This piece carries a six-axis arm on its pedestal. Datum: centre of the pedestal's top; x right, y forward, z up.

- Pedestal: M16 threads on radii 250 and 210 mm at 90°, 210° and 330°; 35 mm guide sleeves, 12 mm proud, at radius 250, 210° and 330°.
- Reducer output, facing down at z = 109: 220 mm spigot, 3 mm deep; M16 threads on a 180 mm circle, 9° and 27° either side of 30°, 150° and 270°; 8 mm dowel at radius 90, 330°. Its 284 mm case turns above z = 115.
- Cable tube on the axis: 65 mm, pressed in.
- Connector box: face y = −280, M5 at x ±151, z 30 and 162; mouth 280 × 150.
- Cable guard: face z = 183, M8 at x −124 and −142, y −250.
- Harness clamp, 24 mm: seat facing down at z = 50, M5 at x ±23, y −138.
- Earth lug: M5 facing back at (−50, −220, 135).
- Extra stops: M10 at z = 112, radius 184, every 24° from −54° to 234°, but not over the feet.
- Accessories: M5 facing up on the tunnel at (−58, −220), (125, −261) and (125, −215).
- Zero notch: 5 mm wide, at 186°, to match the one in the reducer's case.
- A 32 mm stop pin passes at radius 229, its end at z = 186; catch it at (83, −213).

Loads: 8,200 N m tilting, 2,960 turning. 1,500 yearly.

The piece must take a large tilting moment and still be hollow, since cables run from the rear box to the central tube. I choose ductile iron, sand cast over one core that is open below and behind, then milled from below, above and behind.

The form is a cone with walls of about 13 mm on three feet, with a tunnel to the box. The feet stand between the reducer's screw groups. Tilting over two feet pulls the third with at most 8,200/0.368 = 22 kN, or 11 kN for each M16 screw. The feet are 30 mm thick under the washers, but 17 mm under the two above the guide sleeves, whose seats are 13 mm deep.

The turning case covers the deck, so the reducer's screws go in from below, through 23 mm of iron. They are fitted before the base is lowered onto its sleeves.

A cast knob rises to z = 208, 22 mm past the stop pin's end. Everything else on the pin's path ends at 184 or lower, so the pin passes. It sweeps from radius 213 to 245, though, and strikes any accessory that stands above z = 186 there. A gauge on the pad at (−58, −220) must come off before the arm turns, and a bracket at (125, −215), with its screw's head, must stay below the pin's end inside radius 245.

CAD program (CadQuery, mm):

```python
"""Base."""

import math
import cadquery as cq

RIGHT, BACK, UP, DOWN = (1, 0, 0), (0, -1, 0), (0, 0, 1), (0, 0, -1)
STOCK = 3  # on cast faces that are machined
LEAD_IN = 0.5
PRESS = 0.02  # off the bores for pins
PITCH = {5: 0.8, 8: 1.25, 10: 1.5}
CLEAR = {16: 17.5}
DOWEL = (8, 16)
MARK_W = 5  # zero marks: with the axis at zero, a gauge key drops into both notches
GROUPS = (90, 210, 330)  # the carrier's screws stand in three groups, between the cranks
CARRIER_D, CARRIER_CIRCLE, CARRIER_MARK = 220, 180, 174
BASE_R, BASE_H, BASE_WALL, DECK_Z = 226, 112, 12, 86
FOOT_ANGLES, FOOT_RADII, FOOT_REACH, FOOT_H = (210, 330, 90), (250, 210), 276, 30
SLEEVE_D, SLEEVE_L, SLEEVE_SUNK = 35, 20, 8  # guide sleeves in 35 J8 seats
TUNNEL_W, TUNNEL_H, TUNNEL_Y = 320, 182, -280
KNOB = (83, -213)  # the stop of axis 1
TUNNEL_PAD, TUNNEL_SPOTS = (-58, -220), [(125, -261), (125, -215)]  # for a gauge, and for a cable bracket
BASE_EARTH = (-50, -220, 135)
CABLE_TUBE_D = 65
PILOT = 3  # depth of the carriers in their links


def polar(r, angle, centre=(0, 0)):
    return centre[0] + r * math.cos(math.radians(angle)), centre[1] + r * math.sin(math.radians(angle))


def four(w, h, centre=(0, 0)):
    return [(centre[0] + i * w / 2, centre[1] + j * h / 2) for i, j in ((-1, -1), (1, -1), (1, 1), (-1, 1))]


def oblong(w, h, r, centre=(0, 0)):
    return [(*spot, r) for spot in four(w - 2 * r, h - 2 * r, centre)]


def on(level, spots):
    """Points at that height."""
    return [(x, y, level) for x, y in spots]


def toward(way, point):
    """A frame at the point, with its z along the way."""
    return cq.Location(cq.Plane(point, RIGHT, way))


# The carrier faces down, so its angles run clockwise from above
CARRIER_SPOTS = [polar(CARRIER_CIRCLE / 2, -(g + a)) for g in GROUPS for a in (-27, -9, 9, 27)]
CARRIER_DOWEL = polar(CARRIER_CIRCLE / 2, -(GROUPS[0] - 60))
FOOT_SPOTS = [polar(r, a) for r in FOOT_RADII for a in FOOT_ANGLES]
BOX_MID = 96
BOX_SPOTS = four(302, 132, (0, BOX_MID))
HORN = (-133, -250)
HORN_SPOTS = [(-124, -250), (-142, -250)]
SPINE_SEAT = (0, -138, 50)  # low in the base, so that a long stretch twists
SPINE_EARS = [(-23, -138), (23, -138)]
BOX_MOUTH = oblong(280, 150, 14, (0, BOX_MID))
EXTRA_STOP_SPOTS = [polar(184, -30 + 24 * k) for k in (-1, 1, 2, 3, 4, 6, 7, 8, 9, 11)]


def corners(polygon):
    """The corner circles (x, y, r) of a rounded anticlockwise polygon."""
    circles = []
    for before, (x, y, r), after in zip(polygon[-1:] + polygon[:-1], polygon, polygon[1:] + polygon[:1]):
        a = (cq.Vector(x, y) - cq.Vector(*before[:2])).normalized()
        b = (cq.Vector(*after[:2]) - cq.Vector(x, y)).normalized()
        k = r / (1 + a.dot(b))
        circles.append((x - (a.y + b.y) * k, y + (a.x + b.x) * k, r))
    return circles


def belt(circles, inset=0.0, plane="XY", level=0.0):
    """The outline of arcs and tangents that runs anticlockwise round the circles, drawn in by inset."""
    normals = [
        math.atan2(b[1] - a[1], b[0] - a[0]) - math.acos((a[2] - b[2]) / math.dist(a[:2], b[:2]))
        for a, b in zip(circles, circles[1:] + circles[:1])
    ]
    outline = cq.Workplane(plane, origin=(0, level, 0) if plane == "XZ" else (0, 0, level))
    for i, ((x, y, r), start, end) in enumerate(zip(circles, normals[-1:] + normals[:-1], normals)):
        turn = (end - start) % math.tau
        radius = max(r - inset, min(r, 3))
        centre = polar((r - inset - radius) / math.cos(turn / 2), math.degrees(start + turn / 2), (x, y))
        first, middle, last = [polar(radius, math.degrees(start + turn * t), centre) for t in (0, 0.5, 1)]
        outline = outline.lineTo(*first) if i else outline.moveTo(*first)
        outline = outline.threePointArc(middle, last)
    return outline.close().val()


def stack(plane, circles, levels):
    """A drafted body through one outline at several (level, inset)."""
    return cq.Workplane(obj=cq.Solid.makeLoft([belt(circles, inset, plane, level) for level, inset in levels], True))


def spun(profile):
    """A body of revolution about z, from (r, z) corners; a third number rounds that corner."""
    face = cq.Sketch().polygon([p[:2] for p in profile + profile[:1]])
    for r, z, radius in (p for p in profile if len(p) == 3):
        face = face.vertices(cq.selectors.NearestToPointSelector((r, z, 0))).fillet(radius).reset()
    return cq.Workplane("XZ").placeSketch(face).revolve(360, (0, 0, 0), (0, 1, 0))


def boss(way, top, d, height, draft=5):
    """A cast boss, from the middle of its top face."""
    body = spun([(0, 0), (d / 2, 0, 2), (d / 2 + height * math.tan(math.radians(draft)), -height), (0, -height)])
    return cq.Workplane(obj=body.val().moved(toward(way, top)))


def seats(way, spots, d, depth=0, fit=False):
    r, over = d / 2, STOCK + 1
    wall = [(r, -LEAD_IN), (r + LEAD_IN + 0.1, 0.1), (r, 0.1)] if fit else []
    tool = spun([(0, -depth), (r, -depth), *wall, (r, over), (0, over)]).val()
    return [tool.moved(toward(way, p)) for p in spots]


def holes(way, spots, d, depth, pilot=None, beyond=0):
    """Drilled holes; a pilot drill goes beyond the depth of a tap or reamer."""
    r, deep = (pilot or d) / 2, depth + beyond
    wall = [(r, -depth), (d / 2, -depth)] if pilot else []
    tip = -deep - r / math.tan(math.radians(59))
    tool = spun([(0, tip), (r, -deep), *wall, (d / 2, 1.5), (0, 1.5)]).val()
    return [tool.moved(toward(way, p)) for p in spots]


def threads(way, spots, d, depth):
    return holes(way, spots, d, depth, d - PITCH[d], 3 * PITCH[d])


def base_skin():
    """The base as its pattern leaves it: a cone on three feet, with the tunnel to the connector box."""
    skin = spun([(0, -STOCK), (BASE_R, -STOCK), (BASE_R - 4, 70, 60), (BASE_R - 16, BASE_H - 6, 8), (0, BASE_H - 6)])
    skin = skin.union(boss(UP, (0, 0, BASE_H + STOCK), 250, 12, 20))

    # pads for extra stops
    pad = stack("XY", corners([(146, -22, 4), (202, -31, 4), (202, 31, 4), (146, 22, 4)]), [(BASE_H - 10, 0), (BASE_H, 3)])
    for k in range(13):
        skin = skin.union(pad.rotate((0, 0, 0), (0, 0, 1), -54 + 24 * k))

    foot = stack(
        "XY",
        corners([(150, -120, 5), (FOOT_REACH, -46, 14), (FOOT_REACH, 46, 14), (150, 120, 5)]),
        [(-STOCK, 0), (FOOT_H - 4, 1.5)],
    ).edges(">Z").fillet(3)
    rib = cq.Workplane(obj=cq.Solid.makeLoft([
        belt(oblong(reach - 150, wide, 6, ((reach + 150) / 2, 0)), level=z)
        for reach, wide, z in ((FOOT_REACH - 4, 92, 10), (206, 84, BASE_H - 8))
    ], True))
    pocket = stack("XY", oblong(140, 62, 22, (254, 0)), [(FOOT_H + 2, 0), (BASE_H + 10, -4)]).edges("<Z").fillet(4)
    for angle in FOOT_ANGLES:
        skin = (
            skin.union(foot.rotate((0, 0, 0), (0, 0, 1), angle))
            .union(rib.rotate((0, 0, 0), (0, 0, 1), angle))
            .cut(pocket.rotate((0, 0, 0), (0, 0, 1), angle))
        )

    tunnel = (
        stack("XY", oblong(TUNNEL_W + 6, 190, 6, (0, TUNNEL_Y + 89.5)), [(-STOCK, 0), (TUNNEL_H, 3.5)])
        .edges(">Z").fillet(2.5)
        .cut(spun([(0, -10), (176, -10), (180, BASE_H), (198, TUNNEL_H + 1), (0, TUNNEL_H + 1)]))
        .cut(
            cq.Workplane("YZ", origin=(-200, 0, 0))
            .polyline([(-138, -10), (0, -10), (0, 200), (-200, 200), (-160, 100), (-141, 84)]).close()
            .extrude(400)
        )
    )
    return (
        skin.union(tunnel)
        .union(boss(UP, (*KNOB, TUNNEL_H + 26), 32, 30, 10))
        .union(boss(UP, (*TUNNEL_PAD, TUNNEL_H + 2), 46, 5, 20))  # low, for the stop pin to pass
        .union(stack("XY", oblong(46, 46, 6, HORN), [(TUNNEL_H - 4, 0), (TUNNEL_H + 3, 1)]))
    )


def base_room():
    """Open below and to the rear."""
    room = spun([
        (0, -40), (BASE_R - 28, -40), (BASE_R - 28, 12), (BASE_R - BASE_WALL - 2, 20),
        (BASE_R - BASE_WALL - 7, DECK_Z + 6, 14), (130, DECK_Z + 6), (120, DECK_Z - 2), (0, DECK_Z - 2),
    ])
    foot = stack("XY", oblong(140, 92, 34, (238, 0)), [(-41, 2), (BASE_H, -2)])
    for angle in FOOT_ANGLES:
        room = room.cut(foot.rotate((0, 0, 0), (0, 0, 1), angle))
    x, y, z = BASE_EARTH
    room = (
        room.union(stack("XZ", BOX_MOUTH, [(TUNNEL_Y - 50, -1), (-212, 1)]).edges(">Y").fillet(8))
        .cut(boss(BACK, (x, y - 2, z), 14, 12))
        .union(stack("XZ", oblong(274, 66, 14, (0, 57)), [(-230, 0), (-150, 1)]))
        .cut(stack("XY", oblong(70, 28, 8, SPINE_SEAT[:2]), [(SPINE_SEAT[2] - 2, 1), (BASE_H, -1)]))
    )
    for p in on(DECK_Z - 2, EXTRA_STOP_SPOTS):
        room = room.cut(boss(DOWN, p, 20, 12, 15))  # they keep the stops' threads blind
    tube = cq.Workplane("XY", origin=(0, 0, 60)).circle(CABLE_TUBE_D / 2 - STOCK).extrude(BASE_H - 30)
    return room.union(tube)


zero_mark = (
    cq.Workplane("XY", origin=(*polar(152, -CARRIER_MARK), BASE_H - 3))
    .slot2D(16 + MARK_W, MARK_W, -CARRIER_MARK)
    .extrude(3 + 1)
)
clamp_seat = cq.Workplane("XY", origin=(0, -138, SPINE_SEAT[2] - STOCK)).slot2D(40 + 50, 50).extrude(STOCK)
mounting_face = cq.Workplane("XY").box(4000, 4000, 100).translate((0, 0, -50))
connector_box_face = cq.Workplane("XY").box(4000, 100, 4000).translate((0, TUNNEL_Y - 50, 0))

BASE_CUTS = [
    # from above
    *seats(UP, [(0, 0, BASE_H)], 264),  # deck
    *seats(UP, [(0, 0, BASE_H)], CARRIER_D, PILOT, True),  # carrier pilot
    *seats(UP, [(0, 0, BASE_H - PILOT)], CABLE_TUBE_D, 27, True),  # cable tube seat
    *holes(UP, on(BASE_H - PILOT, CARRIER_SPOTS), CLEAR[16], 27),  # carrier screw holes
    *holes(UP, on(BASE_H - PILOT, [CARRIER_DOWEL]), DOWEL[0] - PRESS, DOWEL[1] / 2, 7.8, 1),  # dowel hole
    zero_mark.val(),
    *seats(UP, on(FOOT_H, FOOT_SPOTS), 34),  # washer seats
    *seats(UP, [(*HORN, TUNNEL_H + 1)], 68),  # guard seat
    *threads(UP, on(TUNNEL_H + 1, HORN_SPOTS), 8, 15),  # guard threads
    *threads(UP, on(BASE_H, EXTRA_STOP_SPOTS), 10, 15),  # threads for extra stops
    *threads(UP, [(*TUNNEL_PAD, TUNNEL_H + 2), *on(TUNNEL_H, TUNNEL_SPOTS)], 5, 5),  # accessory threads
    # from below
    mounting_face.val(),
    *seats(DOWN, on(0, FOOT_SPOTS[:2]), SLEEVE_D, SLEEVE_L - SLEEVE_SUNK + 1, True),  # guide sleeve seats
    *holes(DOWN, on(0, FOOT_SPOTS), CLEAR[16], FOOT_H + 4),  # foot holes
    *seats(DOWN, on(DECK_Z, CARRIER_SPOTS), 26),  # carrier screw seats
    clamp_seat.val(),
    *threads(DOWN, on(SPINE_SEAT[2], SPINE_EARS), 5, 10),  # clamp threads
    # from the rear
    connector_box_face.val(),
    *threads(BACK, [(x, TUNNEL_Y, z) for x, z in BOX_SPOTS], 5, 12),  # connector box threads
    *seats(BACK, [BASE_EARTH], 18),  # earth seat
    *threads(BACK, [BASE_EARTH], 5, 12),  # earth thread
]

blank = base_skin().cut(base_room())
result = blank.cut(cq.Workplane("XY").newObject(BASE_CUTS))
```
